A prosthetic foot needs the male half of the trade's four-screw adapter on top of its aluminium block. Take the block's top face, 40 mm across, as z = 0. In its centre is a bore of 16 mm, 7.5 mm deep, through which an M8 bolt comes up to z = 4. A 5 mm dowel stands 5 mm high, 14 mm behind the centre. The adapter's standard faces start at z = 13: a square post 11.5 mm high and 16 mm across its top, undercut by 8°, on a dome of 25 mm radius. The receiver sits on the dome between 28 and 33 mm diameter, leans up to 7° and grips the post with four M8 set screws at 15 N·m. Toe load bends the joint with 139 N·m. It is walked on in rain. Yearly need: 200.

Each set screw presses with about 15 / (0.2 × 0.008) = 9.4 kN on a small spot, and the post is only 13.4 mm across at its narrowest, 2 mm above its root. Titanium grade 5 bears that, is light and doesn't rust. Commercially pure titanium yields near 275 MPa, too low for the local peaks I expect.

The piece is round but for the four faces, so it is turned first. A 15.96 mm spigot centres it in the block, and the reamed dowel hole sets the faces square to the foot. The same hole locates it for milling the faces. An R2 cove at each root avoids a sharp notch under a load that returns at every step.

When the receiver leans by 7° its seat reaches out to 37 mm diameter; the 44 mm dome still carries it. The flange bears on the block out to 20 mm from the centre, so the toe moment pulls the bolt with 139 / 0.020 = 7 kN. The M8 thread is 13 mm deep, and the bolt fills 11 mm of it.

The part in OpenSCAD (millimetres):

```openscad
// Foot pyramid. A spigot centres it on the block, and a dowel sets its faces square to the foot.
// Here z = 0 is the root of the faces, 13 mm above the block's top face; x points to the toes.

$fn = 96;

SLIP = 0.04;
LEAD_IN = 0.3;
PYRAMID_TOP = 16;
PYRAMID_H = 11.5;
PYRAMID_POST = 20;
PYRAMID_UNDERCUT = 8;
PYRAMID_COVE = 2;  // radius at the root of each face
DOME_R = 25;
FOOT_DOME_D = 44;
FOOT_DOME_H = 13;
FOOT_SPIGOT_D = 16;
FOOT_SPIGOT_L = 7;
FOOT_DOWEL_X = -14;
FOOT_DOWEL_D = 5;
FOOT_DOWEL_L = 10;
THREAD = 8;
THREAD_L = 13;
TAP_DRILL_D = 6.8;
TAP_DRILL_L = 15;
eps = 0.01;

// Height of the dome's centre.
dome_centre = -sqrt(pow(DOME_R, 2) - pow(PYRAMID_POST / 2, 2));

// Points on an arc, both ends included.
function arc(x, y, r, from, to, steps) =
    [for (i = [0:steps]) let (a = from + (to - from) * i / steps) [x + r * cos(a), y + r * sin(a)]];

// A reamed hole upwards from the origin, with a chamfered mouth and a drill tip.
module reamed(d, depth, mouth = LEAD_IN) {
    r = d / 2;
    rotate_extrude()
        polygon([[0, -eps], [r + mouth, -eps], [r + mouth, 0], [r, mouth], [r, depth], [0, depth + r * tan(31)]]);
}

// A threaded hole upwards from the origin, at the thread's outside diameter, with a drill tip.
module tapped(thread, length, d, depth) {
    r = d / 2;
    rotate_extrude()
        polygon([[0, -eps], [thread / 2, -eps], [thread / 2, length], [r, length], [r, depth], [0, depth + r * tan(31)]]);
}

PYRAMID_ROOT = PYRAMID_TOP / 2 - PYRAMID_H * tan(PYRAMID_UNDERCUT);

// Cuts for the four undercut faces, each with a cove at its root.
module pyramid_flats() {
    top = PYRAMID_H + 1;
    cove_x = PYRAMID_ROOT + PYRAMID_COVE / tan((90 - PYRAMID_UNDERCUT) / 2);
    for (k = [0:3])
        rotate([0, 0, 90 * k])
            rotate([90, 0, 0])
                linear_extrude(2 * PYRAMID_POST, center = true)
                    polygon(concat(
                        arc(cove_x, PYRAMID_COVE, PYRAMID_COVE, 180 - PYRAMID_UNDERCUT, 270, 24),
                        [[PYRAMID_POST, 0], [PYRAMID_POST, top],
                         [PYRAMID_ROOT + top * tan(PYRAMID_UNDERCUT), top]]));
}

spigot = (FOOT_SPIGOT_D - SLIP) / 2;
end = -FOOT_DOME_H - FOOT_SPIGOT_L;

// The round piece, with its edges broken.
module blank() {
    rim = FOOT_DOME_D / 2;
    post = PYRAMID_POST / 2;
    steps = 20;
    from = acos(rim / DOME_R);
    to = acos(post / DOME_R);
    rotate_extrude()
        polygon(concat(
            [[0, end], [spigot - LEAD_IN, end], [spigot, end + LEAD_IN], [spigot, -FOOT_DOME_H],
             [rim - LEAD_IN, -FOOT_DOME_H], [rim, -FOOT_DOME_H + LEAD_IN]],
            arc(0, dome_centre, DOME_R, from, to - (to - from) / steps, steps - 1),
            [[post, 0], [post, PYRAMID_H - LEAD_IN], [post - LEAD_IN, PYRAMID_H], [0, PYRAMID_H]]));
}

difference() {
    blank();
    pyramid_flats();
    translate([0, 0, end])
        tapped(THREAD, THREAD_L, TAP_DRILL_D, TAP_DRILL_L);
    translate([FOOT_DOWEL_X, 0, -FOOT_DOME_H])
        reamed(FOOT_DOWEL_D + SLIP / 2, FOOT_DOWEL_L / 2 + 0.8);
}
```
